This fork swings ±125° on the robot's bend axis and holds the tool's twist drive. Datum: bend axis y crosses twist axis z; tool toward −z.

- Bend reducer: 160 body, y −58 to −84; flange on y −84, 12 M8 on 182.
- Opposite: 100 × 10 bearing ending at y 78; 95 × 8 seal behind it.
- Gear cover on y 78: M5 at (z, x) 63/±47, −45/±72, −162/±40; 6 mm pins at −85/±62.
- Idler pin, 12 mm, at z −60.
- Layshaft cartridge at z −120: 54 fit, y 40–50; the shaft's bevel gear, 51 across, inward of it to y 17; 80 flange from y 50; four M5 on 66.
- Twist reducer: 170 flange on z −187, 132 pilot, 12 M6 on 153.
- Hose bracket on x 80: M6 at y 61, z −142 and −160.
- Between the cheeks: a fixed head, 144 round, y ±50.

Peaks: bend 2,000 N m, twist 1,200. Grease inside. A kilo costs 27 N m at the shoulder. 600 yearly.

Two cheeks, a barrel and several gear bores in one piece call for a casting, and the price of weight calls for aluminium. At 600 a year I sand-cast it in A356 with two cores: one along the bend axis, one for the twist drive's room. The bearing and reducer seats are then machined.

The bend reducer's 12 screws must pass 2,000 N m by friction. At 0.1 each needs 18 kN, so they engage 15 mm of thread in the aluminium.

The tight place is the layshaft's recess, 81 mm across, which reaches into the fork beside the fixed head. A 94 mm boss closes round it with 6.5 mm of wall; without it the recess would break out and lose the grease. Toward the head the boss is flattened, which leaves 3.5 mm of wall and 4 mm of clearance. Toward the twist reducer only 2.5 mm parts the recess from the 132 mm bore; both sides are greased rooms, so no grease gets out there.

The barrel is 148 mm across and widens to 170 at the reducer's flange. The milled face for the gear cover stops at z −176, 2 mm past the cover. Run on to z −183, it would leave only 1.1 mm of metal outside two of the twist reducer's M6 threads, too little to hold their preload; the shorter cut leaves 5.5 mm along 11 of the 12 mm that the screws engage.

The part in build123d (millimetres):

```python
"""Wrist housing."""

import math
from collections import namedtuple
from functools import cache
from build123d import *

HERE = Location()


def along_x(x, y=0, z=0, way=1):
    return Plane((x, y, z), x_dir=(0, 0, 1), z_dir=(way, 0, 0)).location


def along_y(y, x=0, z=0, way=1):
    return Plane((x, y, z), x_dir=(0, 0, 1), z_dir=(0, way, 0)).location


def along_z(z, x=0, y=0, way=1):
    return Plane((x, y, z), x_dir=(1, 0, 0), z_dir=(0, 0, way)).location


def up(z):
    return Pos(0, 0, z)


def turn(angle):
    return Rot(0, 0, angle)


def polar(radius, angle, centre=(0, 0)):
    return (centre[0] + radius * math.cos(math.radians(angle)), centre[1] + radius * math.sin(math.radians(angle)))


def ring(at, circle, count, start=0, skip=()):
    return [at * Pos(*polar(circle / 2, start + 360 * k / count)) for k in range(count) if k not in skip]


PITCH = {3: 0.5, 4: 0.7, 5: 0.8, 6: 1, 8: 1.25, 10: 1.5, 12: 1.75, 16: 2, 20: 2.5}
TAP_DRILL = {3: 2.5, 4: 3.3, 5: 4.2, 6: 5, 8: 6.8, 10: 8.5, 12: 10.2, 16: 14, 20: 17.5}
STOCK = 3  # on cast faces that are machined
DRAFT = 0.022
PLUG_L = 10
SQUEEZED = 0.8  # of a flat gasket's thickness
Screws = namedtuple("Screws", "size length grip places washer", defaults=(False,))  # places lie in the joint face, z toward the heads
Holes = namedtuple("Holes", "kind d depth places")  # drill, flat, ream, gauge (reamed down to the drill's point) or tap; places at the mouths, z out of the metal
Seat = namedtuple("Seat", "name at d depth cast hole fit", defaults=(0, 0, False))  # at: its floor; cast: cored width; hole: opening in the floor
Flat = namedtuple("Flat", "name at length width depth")


def tapped(s, through=0):
    """Threads for the screws: blind, or through a wall so thick."""
    return [Holes("tap", s.size, math.ceil((through or s.length - s.grip) + 2 * PITCH[s.size]), s.places)]


def ported(places, sunk, depth, spot=20):
    """M10 holes in spot faces, for grease plugs and studs."""
    return [Holes("flat", spot, sunk, [p * up(sunk) for p in places]), Holes("tap", 10, depth, places)]


def greased(places, sunk, depth, spot=20):
    """Ports for grease plugs, drilled on so deep into a gear room."""
    return ported(places, sunk, PLUG_L + 3, spot) + [Holes("drill", TAP_DRILL[10], depth, places)]


def zero_hole(at, depth=12):
    """Each joint has one in both its links. At the joint's zero the two line up, or stand side by side, and take the mastering gauge's pins."""
    return Holes("gauge", 6, depth, [at])


Reducer = namedtuple("Reducer", "carrier body flange pilot start front back length sleeve ratio peak ring end", defaults=(0, 0))
B_RED = Reducer(130, 160, 204, 160, 12, 38, 56, 74, (40, 17, 4, 70), 69, 2000, 118, 3)
T_RED = Reducer(120, 138, 170, 132, 5, 6, 21, 44, (36, 17, 8, 56), 41, 1200, 78)
HEAD_Y = 50
FORK_Y, GEAR_FACE_Y = 56, 78
B_AT = along_y(4 - HEAD_Y, way=-1)
RING_Y = B_AT.position.Y - B_RED.front
T_FACE = 208
NOSE_Z = T_RED.back - T_FACE
BARREL_D, B_CIRCLE = 148, 182
SPUR_STEP = 60  # cross shaft to idler to layshaft
CROSS_AT, IDLER_AT, LAY_AT = (along_y(0, 0, -k * SPUR_STEP) for k in range(3))
LAY_BOSS_D, LAY_BOSS_Y, LAY_BOSS_TOP = 94, HEAD_Y - 5, -77
B_CASE = Screws(8, 35, B_RED.back - B_RED.front, ring(along_y(RING_Y, way=-1), B_CIRCLE, 12, 15), True)
T_CASE = Screws(6, 20, 8, ring(along_z(NOSE_Z, way=-1), 153, 12, 15))
CARTRIDGE_SCREWS = Screws(5, 30, 22, ring(up(HEAD_Y), 66, 4, 45))
CROSS_SCREWS, LAY_SCREWS = (CARTRIDGE_SCREWS._replace(places=[at * p for p in CARTRIDGE_SCREWS.places]) for at in (CROSS_AT, LAY_AT))
GEAR_COVER_EDGE = [(74, 0, 200), (72, 52, 14), (20, 84, 50), (-55, 82, 120), (-172, 50, 24), (-174, 0, 200)]
GEAR_COVER_LEDGE = 13
GASKET_T, FORK_BEARING_D = 1, 100
GEAR_FACE = along_y(GEAR_FACE_Y)
GEAR_COVER_NOTCHES = [Pos(x, way * y) * turn(way * outward) for x, y, outward in ((63, 47, 30), (-45, 72, 97), (-162, 40, 142)) for way in (1, -1)]
GEAR_COVER_SCREWS = Screws(5, 25, GEAR_COVER_LEDGE + SQUEEZED * GASKET_T, [GEAR_FACE * at for at in GEAR_COVER_NOTCHES])
GEAR_COVER_DOWELS = [(-85, -62), (-85, 62)]
BARREL_PLUGS = [along_y(-82, x, -124, -1) for x in (-14, 14)]
STAY_X, STAY_T = 80, 5  # the face on the barrel that takes the hose stay
STAY_PAD = Flat("stay pad", along_x(STAY_X, 61, -151), 60, 44, STOCK)
STAY_SCREWS = Screws(6, 16, STAY_T, [STAY_PAD.at * Pos(x, 0) for x in (-9, 9)])
WRIST_SEATS = [
    Seat("bend reducer face", along_y(RING_Y, way=-1), B_RED.flange + 6, 6, hole=150),
    Seat("bend reducer seat", along_y(4 - FORK_Y, way=-1), B_RED.body, 32, 154, 154, True),
    Flat("cover face", GEAR_FACE * Pos(-48.5, 0), 255, 180, 9),  # stops at z = -176, to keep metal round the twist reducer's threads
    STAY_PAD,
    Seat("cartridge way", along_y(FORK_Y - 4), 91, 26, 88, 88),
    Seat("bearing seat", along_y(68), FORK_BEARING_D, 10, 91, 91, True),
    Seat("seal seat", along_y(59), 95, 9, 91, 91, True),
    Seat("cartridge recess", LAY_AT * up(HEAD_Y), 81, 28, 46, 46),
    Seat("cartridge seat", LAY_AT * up(20), 54, 30, 46, 46, True),
    Seat("twist reducer face", along_z(NOSE_Z, way=-1), T_RED.flange + 10, 6, hole=70),
    Seat("twist reducer pilot", along_z(T_RED.length + 1 - T_FACE, way=-1), T_RED.pilot, 24, 124, 60, True),
]
WRIST_TOOLING = [Holes("drill", 6.8, 32 + 2 * STOCK, [B_CASE.places[k] * up(2 * STOCK) for k in range(-4, 4)])]
CHEEK_TOOLING = [Holes("drill", 5, 26, [GEAR_FACE * Pos(x, way * y) for x, y in ((62, 12), (56, 30), (-108, 59)) for way in (1, -1)])]  # under the gasket
WRIST_HOLES = (CHEEK_TOOLING + tapped(B_CASE) + tapped(T_CASE) + tapped(LAY_SCREWS) + tapped(GEAR_COVER_SCREWS) + greased(BARREL_PLUGS, 8, 58)
               + [Holes("ream", 12, 17, [IDLER_AT * up(GEAR_FACE_Y)]), Holes("ream", 6, 9, [GEAR_FACE * Pos(*p) for p in GEAR_COVER_DOWELS])])
WRIST_JIG_HOLES = tapped(STAY_SCREWS) + [zero_hole(along_x(-84, 67, 0, -1), 10), zero_hole(along_x(T_RED.flange / 2, 0, NOSE_Z + 10), 10)]


def spun(profile, at=HERE):
    """A solid of revolution about z from corners (radius, z), or (radius, z, fillet)."""
    with BuildPart() as body:
        with BuildSketch(Plane.XZ):
            add(outlined(profile))
        revolve(axis=Axis.Z)
    return at * body.part


def outlined(corners, radius=0):
    """A face through corners (x, y) or (x, y, fillet); radius rounds all of them."""
    points = [c[:2] for c in corners]
    if sum(a[0] * b[1] - a[1] * b[0] for a, b in zip(points, points[1:] + points[:1])) < 0:
        points.reverse()
    with BuildSketch() as face:
        Polygon(*points, align=None)
        if radius:
            fillet(face.vertices(), radius)
        for x, y, r in (c for c in corners if len(c) == 3):
            fillet(face.vertices().sort_by_distance((x, y, 0))[0], r)
    return face.sketch


def rod(d, low, high, at=HERE, taper=0):
    """A cylinder, or a cone that narrows by taper a millimetre from low to high."""
    return spun([(0, low), (d / 2, low), (d / 2 - taper * abs(high - low), high), (0, high)], at)


def prism(face, low, high, at=HERE):
    return at * up(low) * Solid.extrude(face.faces()[0], (0, 0, high - low))


def lobed(radii, step):
    """Two circles, step apart along -x, and the tangents between them."""
    lean = 90 + math.degrees(math.asin((radii[0] - radii[1]) / step))
    with BuildSketch() as face:
        with BuildLine():
            ThreePointArc(polar(radii[0], -lean), (radii[0], 0), polar(radii[0], lean))
            Line(polar(radii[0], lean), polar(radii[1], lean, (-step, 0)))
            ThreePointArc(polar(radii[1], lean, (-step, 0)), (-step - radii[1], 0), polar(radii[1], -lean, (-step, 0)))
            Line(polar(radii[1], -lean, (-step, 0)), polar(radii[0], -lean))
        make_face()
    return face.sketch


def symmetric(half):
    """A face from the corners (x, y, fillet) on one side of the x axis."""
    return outlined(half + [(x, -y, r) for x, y, r in half[::-1] if y])


def drafted(low, high, half, at):
    """A slab from z = low to high at x = +-half, which thickens toward its parting at x = 0."""
    spans = (-half - 10, 0, half + 10)
    section = outlined([(x, low - DRAFT * (half - abs(x))) for x in spans] + [(-x, high + DRAFT * (half - abs(x))) for x in spans])
    return prism(section, -1500, 1500, at * Plane.XZ.location)


def tapered(face, at, depth, angle=2):
    """A pad or pocket with draft, from the face at at to depth along its z."""
    return at * Solid.extrude_taper(face.faces()[0], (0, 0, depth), angle)


def oblong(x, y, radius=0):
    return outlined([(x[0], y[0]), (x[1], y[0]), (x[1], y[1]), (x[0], y[1])], radius)


def drilled(holes):
    """What drills, reamers and taps take away."""
    tools = []
    for kind, d, depth, places in holes:
        core = TAP_DRILL[d] if kind == "tap" else d - 0.3 if kind == "ream" else d
        deep = drill_depth(kind, d, depth)
        profile = [(0, 0), (d / 2, 0), (d / 2, -depth)] + [(core / 2, -depth), (core / 2, -deep)] * (core < d) + [(0, -deep - 0.182 * core * (kind != "flat"))]
        tool = spun(profile)
        tools += [place * tool for place in places]
    return tools


def drill_depth(kind, d, depth):
    return depth + (2 * PITCH[d] if kind == "tap" else 1 if kind == "ream" else 0)


def machine(seats=(), holes=()):
    """Cuts seats, flats and holes from the part that is being built."""
    for s in seats:
        corners = [(x * s.length / 2, y * s.width / 2) for x, y in ((-1, -1), (1, -1), (1, 1), (-1, 1))] if isinstance(s, Flat) else None
        if corners:
            add(prism(outlined(corners, 10), 0, s.depth, s.at), mode=Mode.SUBTRACT)
        else:
            mouth = [(s.d / 2, s.depth - 1), (s.d / 2 + 1, s.depth)] if s.fit else [(s.d / 2, s.depth)]
            add(spun([(0, 0), (s.d / 2, 0), *mouth, (0, s.depth)], s.at), mode=Mode.SUBTRACT)
    for group in holes:
        add(drilled([group]), mode=Mode.SUBTRACT)


@cache
def wrist_skin():
    across = along_y(0)  # x up, z across the fork
    with BuildPart() as skin:
        add(prism(lobed((B_RED.flange / 2, 46), 100), -100, 0, across) & drafted(RING_Y - STOCK, -FORK_Y - 2, 110, across * turn(90)))
        add(prism(symmetric(GEAR_COVER_EDGE), 0, 100, across) & drafted(FORK_Y + 1, GEAR_FACE_Y + STOCK, 85, across * turn(90)))
        add(prism(outlined([(-78, 0), (-80, 16), (-110, 46, 12), (-140, 30), (-144, 0), (-140, -30), (-110, -46, 12), (-80, -16)]), -66, 66, across))
        add(rod(LAY_BOSS_D, 0, 66, LAY_AT) & drafted(LAY_BOSS_Y, 70, LAY_BOSS_D / 2, across * turn(90)) & drafted(NOSE_Z, LAY_BOSS_TOP, LAY_BOSS_D / 2, HERE))
        r, nose = BARREL_D / 2, T_RED.flange / 2
        add(spun([(0, -82), (22, -86), (r, -126, 20), (r, -156, 8), (nose, -166, 4), (nose, NOSE_Z - 9), (0, NOSE_Z - 9)]) & drafted(NOSE_Z - STOCK, 0, nose, HERE))
        add([tapered(oblong((-172, -126), (-5, 5), 3), along_x(way * 60, way=way), nose - 61) for way in (1, -1)])  # ribs on the barrel
        add(tapered(oblong((-20, 20), (-15, 15), 8), STAY_PAD.at * up(-65), 65 + STOCK, 1.3))
    return skin.part


def wrist_rooms():
    """The cored bores on the bend axis, and the room of the last mitre pair."""
    bend = spun([(0, -170), (77, -130), (77, -40), (44, -20), (44, 120), (0, 142)], along_y(0))
    with BuildPart() as twist:
        add(spun([(0, -92), (18, -92), (32, -108), (32, -166), (62, -166), (62, -230), (0, -260)]))
        add(spun([(0, 0), (23, 0), (23, 120), (0, 132)], LAY_AT))
    return [bend, twist.part]


with BuildPart() as housing:
    add(wrist_skin())
    add(wrist_rooms(), mode=Mode.SUBTRACT)
    machine(WRIST_SEATS, WRIST_TOOLING + WRIST_HOLES + WRIST_JIG_HOLES)

result = housing.part
```
